- Job: outer cover over the front half of a robotic mower; it also carries the camera pod and the charging contacts.
- Datum: centre plane x 0, drive axle y 0, ground z 0, nose toward −y; mm.
- Chassis lid below: posts with tops at z 136, at (±101, −282) and (±100, −128). Its raised middle, 144 wide, stands up from y −288 rearward. Four of its screw bosses, 8.5 across with tops at z 141, come up through the cover at (±123.5, −305) and (±123.5, −178).
- Bumper round the nose: top at z 101, slides rearward 6. A notch in the middle of its top, 23 wide, goes down to z 93.4. Its ends slope from y −208 at the top to y −167 at z 68, then drop steeply to y −165 at the foot, z 57.
- Drive wheels: radius 100 about y 0, z 100, from x ±135 to ±187.
- Charging fins: 2.5 thick, x ±57.5, y −396 to −361, feet screwed at z 144.5.
- Camera pod feet: (±68, −312), underside z 176.65.
- Side trim lands at z 139, at (±141, −255) and (±137.5, −150).
- Knock: 7.8 kg at 0.335 m/s, 0.44 J.
- Sun, rain, hose. Yearly need: 40,000.

Years of sun rule out most cheap plastics. ASA keeps its colour and toughness, and at 40,000 a year an injection mould pays. The wall is 3 mm.

The cover draws straight up, so every side leans inward and the large openings lie along the draw. One clears the lid's raised middle, and another lets the chassis pass at the rear.

The lower edge follows the neighbours. Round the nose it stops at z 104, 3 mm above the bumper, which can then slide beneath it; only a tab 20 mm wide in the middle dips into a notch in the bumper. Just ahead of the wheels, behind the bumper's ends, the edge drops to z 56 to form a guard. The guard's rear wall passes the tyre with about 3 mm to spare.

A sunken channel on each side, at z 139, takes the trim. Bosses under the roof hold the fins' feet, and two more take the camera pod. The fins stand in slots about 3 mm wide, some 0.2 mm clear on each face.

CAD program (build123d, mm):

```python
"""Shell."""

import math
from functools import cache
from build123d import *

WALL = 3
DRAFT = 1.5
CUT = Mode.SUBTRACT
SIDES = (1, -1)
NOSE = [(0, -432.5, 330), (108, -414, 60), (153, -349, 220), (179, -279, 100), (163, -80, 0)]
RIDGE = [(0, -338, 600), (86, -335, 8), (91, -325, 30), (94, -290, 60), (92, -80, 0)]
SKIRT_Z, BAND_Z, SHOULDER_Z, MOAT_Z, RIDGE_Z, SHELL_END = 56, 104, 132, 139, 176, -102
MOAT = [(97, -372, 7), (148, -322, 120), (172, -274, 30), (160, -60, 0), (90.5, -60, 0), (90.5, -335, 60)]
SCOOP, SCOOP_DEPTH = [(0, -404, 300), (80, -393, 18), (76, -338.5, 2)], 2
WHEEL_GUARD = [(152, -205, 0), (187, -139, 5), (187, -70, 0), (152, -70, 0)]
SHELL_HEM = [(-460, BAND_Z), (-240, BAND_Z), (-207, 108, 8), (-140, SKIRT_Z), (-40, SKIRT_Z)]
TAB_W, TAB_Z, SHELL_BLEND = 20, 94, 5
FIN_X, FIN_T = 57.5, 2.5
PLATE_Z = 135.5
BIG, SMALL = (3.9, 13, 3.1, 4.4, 8.5), (2.9, 9.5, 2.3, 3.3, 6.4)
LID_SCREWS = [(30, -391.5), (123.5, -305), (123.5, -178), (123.5, -45), (123.5, 98)]
SHELL_SCREWS = [(101, -282), (100, -128)]
TRIM_SCREWS = [(141, -255), (137.5, -150)]
POD_SCREWS = [(68, -312)]
POD_FOOT = (RIDGE_Z + 0.65, RIDGE_Z + 3.35)  # its underside and top at the screw
FIN = [(-396, 141), (-381, 141), (-381, 150), (-378, 150), (-361, 150), (-361, 163, 2), (-364, 172, 2), (-376, 172, 3), (-396, 156, 3)]
FIN_FOOT_Z = 144.5
FIN_SCREWS = [(-9.5, -373.7), (-9.5, -365.3)]


def tan(degrees):
    return math.tan(math.radians(degrees))


def mirrored(half):
    """The whole of a plan that is given by its +x half."""
    return [*half, *((-c[0], *c[1:]) for c in reversed(half) if c[0])]


def pairs(places):
    return [(s * x, y) for x, y in places for s in SIDES]


def inset_points(points, by):
    """A counter-clockwise polygon with each side moved inward."""
    ways = [(Vector(*b[:2]) - Vector(*a[:2])).normalized() for a, b in zip(points, [*points[1:], points[0]])]
    normals = [Vector(-w.Y, w.X) for w in ways]
    return [Vector(*p[:2]) + (m + n) * (by / (1 + m.dot(n))) for p, m, n in zip(points, [normals[-1], *normals], normals)]


def outline(corners, inset=0.0):
    """A closed wire through corners (u, v, radius), moved inward by inset."""
    if sum(a[0] * b[1] - a[1] * b[0] for a, b in zip(corners, [*corners[1:], corners[0]])) < 0:
        corners = corners[::-1]
    points, edges, ends = inset_points(corners, inset), [], []
    for k, p in enumerate(points):
        a, b = (points[k - 1] - p).normalized(), (points[(k + 1) % len(points)] - p).normalized()
        r = corners[k][2] if len(corners[k]) > 2 else 0
        if r:
            r = max(r - inset * math.copysign(1, b.cross(a).Z), 0.4)
            half = math.radians(a.get_angle(b)) / 2
            run = r / math.tan(half)
            ends.append((p + a * run, p + (a + b).normalized() * (r / math.sin(half) - r), p + b * run))
        else:
            ends.append((p,))
    for here, there in zip(ends, [*ends[1:], ends[0]]):
        if len(here) > 1:
            edges.append(Edge.make_three_point_arc(*here))
        edges.append(Edge.make_line(here[-1], there[0]))
    return Wire(edges)


def stack(corners, *levels):
    """A drafted body: the plan at each of the levels (z, inset)."""
    return Solid.make_loft([Pos(0, 0, z) * outline(corners, inset) for z, inset in levels], ruled=True)


def drafted(corners, root, tip, inset=0.0, draft=DRAFT):
    """The plan at height root, narrowing toward height tip."""
    return stack(corners, (root, inset), (tip, inset + abs(tip - root) * tan(draft)))


def oblong(x, y, w, l, r=0.0):
    return [(x - w / 2, y - l / 2, r), (x + w / 2, y - l / 2, r), (x + w / 2, y + l / 2, r), (x - w / 2, y + l / 2, r)]


def post(x, y, root, tip, d, draft=0.75):
    """A round boss or core pin of diameter d at height root, narrowing toward height tip."""
    base, height = Plane((x, y, root), z_dir=(0, 0, math.copysign(1, tip - root))), abs(tip - root)
    return Solid.make_cone(d / 2, d / 2 - height * tan(draft), height, base) if draft else Solid.make_cylinder(d / 2, height, base)


def across(corners, x0=-250, x1=250, inset=0.0):
    """A side view (y, z, radius) drawn across from x0 to x1."""
    return Solid.extrude(Plane.YZ.offset(x0) * Face(outline(corners, inset)), (x1 - x0, 0, 0))


def along(corners, y0, y1, inset=0.0):
    """A front view (x, z, radius) drawn along from y0 to y1."""
    return Solid.extrude(Plane.XZ.offset(-y0) * Face(outline(corners, inset)), (0, y1 - y0, 0))


def under(line, x0=-250, x1=250, inset=0.0):
    """All that lies below a line of the side view."""
    return across([*line, (line[-1][0], -20), (line[0][0], -20)], x0, x1, inset)


def both(shape):
    return [shape, shape.mirror(Plane.YZ)]


def bosses(places, root, tip, screw=BIG):
    return [post(x, y, root, tip, screw[4] + 2 * abs(tip - root) * tan(0.75)) for x, y in places]


def pilots(places, mouth, end, screw=BIG):
    return [post(x, y, mouth, end, screw[2], 0.5) for x, y in places]


def holes(places, z0, z1, d):
    return [post(x, y, z0, z1, d, 0) for x, y in places]


def moved(places, by):
    return [(x + by[0], y + by[1]) for x, y in places]


def nose_roof(d):
    levels = [(NOSE, 40 - d, d - 64 * tan(DRAFT)), (NOSE, SHOULDER_Z - 0.58 * d, d + (SHOULDER_Z - BAND_Z) * tan(DRAFT)), (RIDGE, RIDGE_Z - d, 0.26 * d)]
    roof = Solid.make_loft([Pos(0, 0, z) * outline(mirrored(plan), inset) for plan, z, inset in levels], ruled=True)
    return roof.fillet(SHELL_BLEND - d, roof.edges().group_by(Axis.Z)[2])


@cache
def shell_body(d):
    guard = drafted(WHEEL_GUARD, 42 - d, 150, d - 0.4) & along([(120, 20), (215, 20), (215, 86), (120, 173)], -220, -60, d)
    guard = guard.fillet(SHELL_BLEND - 1 - d, guard.faces().sort_by(Axis.Z)[-1].edges().filter_by_position(Axis.X, 160, 200).filter_by_position(Axis.Y, -210, -80))
    moat = drafted(MOAT, 190, MOAT_Z - d, -d - 51 * tan(5), 5)
    scoop = drafted(mirrored(SCOOP), 190, 135, -d - 4, 5) - Pos(0, 0, -SCOOP_DEPTH) * nose_roof(d)
    with BuildPart() as body:
        add(nose_roof(d))
        add(scoop, mode=CUT)
        add(both(guard))
        add(both(moat), mode=CUT)
        add(across([(SHELL_END + 3 - d, 18), (-40, 18), (-40, 200), (SHELL_END - 6.5 - d, 200)]), mode=CUT)
    return body.part


def shell_openings():
    """What is cut from the shell's lower and inner edges."""
    hem = under(SHELL_HEM) - drafted(oblong(0, -430, TAB_W + 1, 40), BAND_Z + 4, TAB_Z, draft=3)
    door = along([(-136.5, 0), (136.5, 0), (129, PLATE_Z + 0.2), (-129, PLATE_Z + 0.2)], SHELL_END - 12, -60)
    spine = drafted([(76, -303, 8), (76, -60, 0), (-76, -60, 0), (-76, -303, 8)], 100, 190, -4, 3)
    return [hem, door, spine]


def fin_slots():
    return [drafted(oblong(s * FIN_X, (FIN[0][0] + FIN[4][0]) / 2, FIN_T + 0.3, FIN[4][0] - FIN[0][0] + 0.4), 170, 136, draft=-0.3) for s in SIDES]


fins = [place for s in SIDES for place in moved(FIN_SCREWS, (s * FIN_X, 0))]
pads = [drafted(oblong(s * FIN_X, -378.5, 10, 44, 4.6), 138, 172) for s in SIDES]
with BuildPart() as shell:
    add(shell_body(0))
    add([pad & Pos(0, 0, -0.8) * nose_roof(0) for pad in pads])
    add(shell_body(WALL), mode=CUT)
    add(shell_openings(), mode=CUT)
    add([b & shell_body(WALL / 2) for b in bosses(fins, 165, FIN_FOOT_Z, SMALL)] + bosses(pairs(POD_SCREWS), RIDGE_Z - 2, RIDGE_Z - 13) + [post(x, y, RIDGE_Z - 1, POD_FOOT[0], 8) for x, y in pairs(POD_SCREWS)])
    add(fin_slots() + pilots(fins, FIN_FOOT_Z, FIN_FOOT_Z + 7.8, SMALL) + pilots(pairs(POD_SCREWS), POD_FOOT[0], RIDGE_Z - 11.3), mode=CUT)
    add(holes(pairs(SHELL_SCREWS + TRIM_SCREWS), 134, MOAT_Z + 1, BIG[3]) + holes(pairs(LID_SCREWS[1:3]), 134, MOAT_Z + 1, 10.5), mode=CUT)

result = shell.part
```
